Upper half of an electronics box: it closes the box, carries its fan and keeps fingers from the mains parts. Yearly need: 200.

The box's chassis has a floor, a rear wall 71 high with its outer face at y 75, and side lips 157 apart outside. From the floor's middle and underside, in mm:

- The cover is put on from above and must stay clear of the baseplate, at height 0. M3 screws enter the lips at y -23 and 41, height 40.
- Fan 120 x 120 x 25 under the roof, its middle at (-15, 10), M4 on a 105 square, blowing upward. The parts and leads below it reach height 42.
- Air inlet in the left wall: about 1,500 mm² between y -57 and 59, height 8 to 34. The lip behind it, 46 high, has two windows for this air: y -57.5 to -4.5 and y -1.5 to 59.5, height 7.5 to 34.5.
- Lit switch, 19.2 x 13, in front at x 57, height 59.
- M3 earth stud inside the left wall at y -61, height 63.
- A board frame passes overhead: stay under 100.

The fan sets the height. With the roof at 74 mm, its lower face is at 47.5 mm, about 5 mm above the leads. The outside measures 160 x 150 mm: the lips' 157 mm plus two walls of 1.5 mm, and a front wall at y -75.

One piece of 1.5 mm steel, laser-cut, folded and painted, forms roof, sides and front. The rear stays open, since the chassis brings that wall, and the cover drops straight down over the lips. Four side screws then hold it, so it comes off without disturbing the wiring, apart from the leads of fan, switch and earth.

The roof has a 108 mm hole for the fan. A bought wire guard covers it, which is simpler than cutting a grille. Fifteen upright slots, 26 x 4 mm, let air in on the left: 15 x 100 = 1,500 mm². At 4 mm wide they keep fingers out. The earth stud is pressed in, because paint insulates the screwed joint.

The model, in CadQuery:

```python
"""Fan box cover, drawn in the machine's coordinates: the brief's datum lies at FAN_BOX, and there the finished part has its origin."""

import cadquery as cq

SHEET = 1.5  # all housings; the inside bend radius is the same
CLEARANCE = {2.5: 2.9, 3: 3.4, 4: 4.5, 5: 5.5, 6: 6.6}  # ISO 273 medium
STUD_D = 3


def both(size, middle=0):
    return (middle - size, middle + size)


PLATE_Z = 36
FAN_BOX = (152, 179, PLATE_Z)
BOX_X, BOX_Y, BOX_TOP = both(80, FAN_BOX[0]), both(75, FAN_BOX[1]), 110
BOX_FLOOR = PLATE_Z + SHEET
BIG_FAN, BOX_SWITCH = (137, 189), (209, 95)
SIDE_VENTS_Y = range(124, 237, 8)
SIDE_VENTS_Z = both(13, 57)
BOX_SCREWS = [(156, 76), (220, 76)]
COVER_EARTH = (118, 99)


def block(xs, ys, zs):
    """A box between two x, two y and two z."""
    return cq.Workplane("XY", origin=(xs[0], ys[0], zs[0])).box(
        xs[1] - xs[0], ys[1] - ys[0], zs[1] - zs[0], centered=False
    )


# Top and sides, folded from one strip
span = (BOX_Y[0] + 4, BOX_Y[1])
inside = block(
    (BOX_X[0] + SHEET, BOX_X[1] - SHEET), span, (BOX_FLOOR, BOX_TOP - SHEET)
).edges("|Y and >Z").fillet(SHEET)
piece = (
    block(BOX_X, span, (BOX_FLOOR, BOX_TOP))
    .edges("|Y and >Z").fillet(2 * SHEET)
    .cut(inside)
)

# Front, folded down from the top
span = (BOX_X[0] + 4, BOX_X[1] - 4)
inside = block(
    span, (BOX_Y[0] + SHEET, BOX_Y[0] + 10), (BOX_FLOOR, BOX_TOP - SHEET)
).edges("|X and >Z and <Y").fillet(SHEET)
front = (
    block(span, (BOX_Y[0], BOX_Y[0] + 10), (BOX_FLOOR, BOX_TOP))
    .edges("|X and >Z and <Y").fillet(2 * SHEET)
    .cut(inside)
)
piece = piece.union(front)

# Below the bends, the front and the sides reach out to the corners
piece = piece.union(
    block(both(78, FAN_BOX[0]), (BOX_Y[0], BOX_Y[0] + SHEET), (BOX_FLOOR, BOX_TOP - 4))
)
for x in (BOX_X[0], BOX_X[1] - SHEET):
    piece = piece.union(
        block((x, x + SHEET), (BOX_Y[0], BOX_Y[0] + 5), (BOX_FLOOR, BOX_TOP - 4))
    )

# Fan opening and its screws
top = cq.Workplane("XY", origin=(*BIG_FAN, BOX_TOP))
piece = piece.cut(top.circle(108 / 2).extrude(-SHEET))
piece = piece.cut(top.rarray(105, 105, 2, 2).circle(CLEARANCE[4] / 2).extrude(-SHEET))

# Side vents
side = cq.Workplane("YZ", origin=(BOX_X[0], 0, 0))
piece = piece.cut(
    side.pushPoints([(y, sum(SIDE_VENTS_Z) / 2) for y in SIDE_VENTS_Y])
    .slot2D(SIDE_VENTS_Z[1] - SIDE_VENTS_Z[0], 4, 90)
    .extrude(SHEET)
)

# Switch
piece = piece.cut(
    block(both(9.6, BOX_SWITCH[0]), (BOX_Y[0], BOX_Y[0] + SHEET), both(6.5, BOX_SWITCH[1]))
)

# Cover screws through both sides, earth stud in one
piece = piece.cut(
    side.pushPoints(BOX_SCREWS).circle(CLEARANCE[3] / 2).extrude(BOX_X[1] - BOX_X[0])
)
piece = piece.cut(side.pushPoints([COVER_EARTH]).circle(STUD_D / 2).extrude(SHEET))

result = piece.translate(tuple(-c for c in FAN_BOX))
```
